Inside a robot's hand, a short shaft links a bevel wheel to a spur wheel. Measured from the bevel end, the bevel wheel occupies 0 to 18 mm and has a 0.5 mm shim behind it. Two 20 x 37 x 9 ball bearings sit at 18.5 to 27.5 and 70 to 79 mm. The spur wheel follows, from 79 to 96 mm, with a 58 mm pitch circle. Both wheels have 14 mm bores, 26 mm hubs and keys of 5 x 5 x 12 mm. Peak torque is 14 N m and top speed about 3,700 rpm, in an oil bath. Each robot has two of these shafts, so plan for 100 a year.

The wheels' 14 mm bores set the shaft's weak places. At 14 N m the 11 mm round that the keyway leaves of each wheel seat sees about 54 MPa of torsion, but the key presses on its short flanks with about 100 MPa in the shaft. 42CrMo4 bears both easily. The shaft is turned, keyed and ground. No grinding wheel leaves a sharp corner, and at the bevel wheel's shoulder the shim's 14.1 mm bore has no room for the radius that it does leave. So a relief 2 mm wide and 0.2 mm deep is turned there first, from 16.5 to 18.5 mm, and a like one at the spur wheel's shoulder, from 79 to 81 mm. The tool's nose radius is 0.2 mm at most, which reaches out to 14.03 mm and so clears the shim. The reliefs leave a 13.63 mm round, more than the keyways do.

Apart from the reliefs, it has only three steps: 14, 20 and 14 mm. Both bearings share the plain 20 mm middle, which ends flush with their outer faces. The hubs are wider than the shaft's steps, so the bevel wheel, through its shim, and the spur wheel each hold a bearing's inner ring as well as stopping on the shaft. No collar or circlip is needed. The bearing seat is ground 0.012 mm over size and the wheel seats 0.03 mm, so both grip. Both keyways are 3 mm deep and lie in one line. In the model their cuts run out 1 mm past the nominal 14 mm, because the seats are over size: cuts that stopped there would leave a skin up to 0.015 mm thick and 0.9 mm wide across each.

The model, in build123d:

```python
"""Cross shaft."""

import math
from collections import namedtuple
from build123d import *

Seat = namedtuple("Seat", "plane d depth cored fit spots above", defaults=(0, 0, False, ((0, 0),), 0))  # round face or bore
Track = namedtuple("Track", "plane path width depth above", defaults=(0, 0))  # keyway, flat or groove between two points
Round = namedtuple("Round", "outside inside corner tapers", defaults=((), 0, ()))  # turned piece: steps (diameter, up to z) from z = 0, the radius of its two outer edges, and its tapers
Key = namedtuple("Key", "width height length sunk")  # DIN 6885 A


def facing(way, x=0, y=0, z=0, turn=0):
    """The plane through a point that looks along an axis."""
    normal = [(way[1] == axis) * (1 if way[0] == "+" else -1) for axis in "XYZ"]
    plane = Plane((x, y, z), x_dir=(0, 1, 0) if way[1] == "X" else (1, 0, 0), z_dir=normal)
    return Plane(plane.location * Rot(0, 0, turn)) if turn else plane


PITCH = {3: 0.5, 4: 0.7, 5: 0.8, 6: 1, 8: 1.25, 10: 1.5, 12: 1.75, 14: 1.5, 16: 2, 18: 1.5, 20: 1.5, 24: 3, 27: 2, 32: 1.5}
LEAD_IN = 0.5
TIGHT = 0.03
SNUG = 0.012
KEY_5, KEY_6, KEY_8, KEY_10 = Key(5, 5, 12, 3), Key(6, 6, 18, 3.5), Key(8, 5, 20, 3.1), Key(10, 8, 25, 5)
WHEEL_KEY, MITRE_KEY = Key(6, 4, 14, 2.5), KEY_8._replace(length=18)
A5_WHEEL_BORE = 36
RELIEF_D, RELIEF_W = 14 + TIGHT - 0.4, 2  # where the grinding wheel runs out at each shoulder; nose radius 0.2 at most, to clear the shim
CROSS_SHAFT = Round([(14 + TIGHT, 18.5 - RELIEF_W), (RELIEF_D, 18.5), (20 + SNUG, 79), (RELIEF_D, 79 + RELIEF_W), (14 + TIGHT, 96)])
KEYWAYS = {  # key, shaft diameter, middle
    "A2 input shaft": [(KEY_10, 35, 18)], "Wrist pinion": [(KEY_6, 20, 11)],
    "A4 wheel": [(KEY_8, 52, 84)], "A5 shaft": [(WHEEL_KEY, A5_WHEEL_BORE, 9), (MITRE_KEY, 40, 331)], "A6 shaft": [(KEY_6, 20, 11), (KEY_5, 14, 387)],
    "A5 input shaft": [(MITRE_KEY, 40, 14), (KEY_8, 52, 55)], "A6 input shaft": [(KEY_5, 14, 9), (KEY_6, 20, 37)], "Cross shaft": [(KEY_5, 14, 9), (KEY_5, 14, 88)],
}
KEYWAYS["Hook shaft"] = [(KEY_6, 20, 25), (KEY_8, 25, 320), (KEY_6, 20, 475)]


def outline(points, plane=Plane.XY):
    """A closed sketch through (x, y) corners; a third number rounds that corner."""
    with BuildSketch() as sketch:
        turning = sum(a[0] * b[1] - b[0] * a[1] for a, b in zip(points, [*points[1:], points[0]]))
        Polygon(*[p[:2] for p in points][::1 if turning > 0 else -1], align=None)
        for x, y, radius in (p for p in points if len(p) == 3):
            fillet(sketch.vertices().sort_by_distance((x, y, 0))[0], radius)
    return plane * sketch.sketch.face()


def spun(profile, plane=Plane.XY, mode=Mode.ADD):
    """Revolves a (radius, height) profile about the plane's normal."""
    return revolve(outline(profile, Plane(plane.origin, x_dir=plane.x_dir, z_dir=-plane.y_dir)), Axis(plane.origin, plane.z_dir), mode=mode)


def track_sketch(path, width):
    with BuildSketch() as sketch:
        SlotCenterPoint(tuple((a + b) / 2 for a, b in zip(*path)), path[1], width)
    return sketch.sketch.face()


def tap_drill(d):
    return round(d - PITCH[d] + 0.01, 1)


def drilled_depth(holes):
    """Depth of a hole's full diameter: a blind thread has three pitches to spare."""
    return holes.depth + (1 if holes.through else {"tap": 3 * PITCH.get(holes.d, 0), "ream": 1, "drill": 0}[holes.kind])


def cutters(cut):
    """The metal that a face, seat, track or pattern of holes takes away."""
    if isinstance(cut, Track):
        return [extrude(cut.plane.offset(-cut.depth) * track_sketch(cut.path, cut.width), cut.depth + cut.above, dir=cut.plane.z_dir, mode=Mode.PRIVATE)]
    r = cut.d / 2
    if isinstance(cut, Seat):
        mouth = [(r, -LEAD_IN), (r + LEAD_IN + cut.above, cut.above)] if cut.fit else [(r, cut.above)]
        profile = [(0, -cut.depth), (r, -cut.depth), *mouth, (0, cut.above)]
    elif cut.through:
        profile = [(0, -drilled_depth(cut)), (r, -drilled_depth(cut)), (r, 0), (0, 0)]
    else:
        core, deep = tap_drill(cut.d) / 2 if cut.kind == "tap" else r, drilled_depth(cut)
        profile = [(0, -deep - core / math.tan(math.radians(cut.point / 2))), (core, -deep), *([(core, -cut.depth), (r, -cut.depth)] if core < r else []), (r, 0), (0, 0)]
    cutter = spun(profile, mode=Mode.PRIVATE)
    return [place * cutter for place in at_holes(cut)]


def machine(*lists):
    """Takes faces, seats, tracks and holes out of the part in hand."""
    add([cutter for cuts in lists for cut in cuts.values() for cutter in cutters(cut)], mode=Mode.SUBTRACT)


def at_holes(cut, lift=0):
    """A place on each hole of a pattern, lifted by what lies under the screw's head."""
    return [cut.plane.location * Pos(x, y, lift) for x, y in cut.spots]


def stepped(steps):
    """The (radius, z) corners of a list of steps."""
    return [p for (d, z), z0 in zip(steps, [0, *(s[1] for s in steps)]) for p in ((d / 2, z0), (d / 2, z))]


def turned(piece, plane=Plane.XY):
    """Revolves a stepped piece, with a lead-in at both ends of its outside and of its bore."""
    sides = []
    for steps, way in ((piece.outside, -1), (piece.inside or [(0, piece.outside[-1][1])], 1)):
        (r0, z0), *between, (r1, z1) = stepped(steps)
        sides.append([*([(r0 + way * LEAD_IN, z0), (r0, z0 + LEAD_IN)] if r0 else [(0, z0)]), *between, *([(r1, z1 - LEAD_IN), (r1 + way * LEAD_IN, z1)] if r1 else [(0, z1)])])
    if piece.corner:
        sides[0] = [(*edge, piece.corner) for edge in stepped(piece.outside)]
    spun(sides[0] + sides[1][::-1], plane)
    for d, z, face_d, length in piece.tapers:
        spun([(d / 2, z), (face_d / 2, z), (d / 2, z + length)], plane, Mode.SUBTRACT)


def keyway(key, d, z):
    """The seat of a parallel key on the +x side of a shaft, its middle at z."""
    half = (key.length - key.width) / 2
    return Track(facing("+X", d / 2, 0, z), [(0, -half), (0, half)], key.width, key.sunk, 1)  # it runs out past a seat that is ground over size


def keyways(name):
    return {f"keyway {k}": keyway(*seat) for k, seat in enumerate(KEYWAYS[name], 1)}


with BuildPart() as shaft:
    turned(CROSS_SHAFT)
    machine(keyways("Cross shaft"))

result = shaft.part
```
